Once a stator is wound, something must shut each slot's mouth, keep the wires out of the air gap and complete the insulation. That is this part's job.

Radii are from the motor's axis. The slot is already lined with film, which leaves 4.1 mm clear between its sides; the lining starts at radius 30.25. Two steel lips, whose backs are at radius 30, leave a mouth 2 mm wide. The stator's bore is at radius 29 and the rotor turns at 28.7, so stay out of the bore. The core is 35 long and its lining stands out 2 at each end. The part is drawn in endways, behind the coils, then varnished. The cut-out trips at 130 °C. Take as little copper space as you can.

A flat strip would leave a path for a wire past each edge, so I bend polyester film into an arch with two legs. It is die-cut from 0.25 mm film and 39 long, to match the lining.

The arch has an outside radius of 2.05 and fills the 4.1 width. It bears on the corners of both steel lips, and its crown stands only 0.25 into the mouth, at radius 29.75, well clear of the bore. Pressure from the coils pushes it onto the lips and can't push it through.

The straight legs are 3 mm long and lie inside the lining, so copper sees no open seam. They end at radius 34.8, and only their thin film takes room from the winding.

CAD program (build123d, mm):

```python
"""Slot wedge. Closes the slot's mouth from inside the liner."""

from build123d import *

CORE_L = 35
SLOT_W = 4.6
LINER_T = 0.25
LINER_OUT = 2
WEDGE_X, WEDGE_LEG = 31.8, 3  # a wedge's arch bears on both tooth lips, and its legs lap the liner
CUT = Mode.SUBTRACT


def wedge_form(inset):
    with BuildSketch() as s:
        with Locations((WEDGE_X + WEDGE_LEG, 0)):
            SlotCenterToCenter(2 * WEDGE_LEG, SLOT_W - 2 * (LINER_T + inset))
        split(bisect_by=Plane.YZ.offset(WEDGE_X + WEDGE_LEG), keep=Keep.BOTTOM)
    return s.sketch


with BuildPart() as p:
    with BuildSketch(Plane.XY.offset(-LINER_OUT)):
        add(wedge_form(0))
        add(wedge_form(LINER_T), mode=CUT)
    extrude(amount=CORE_L + 2 * LINER_OUT)

result = p.part
```
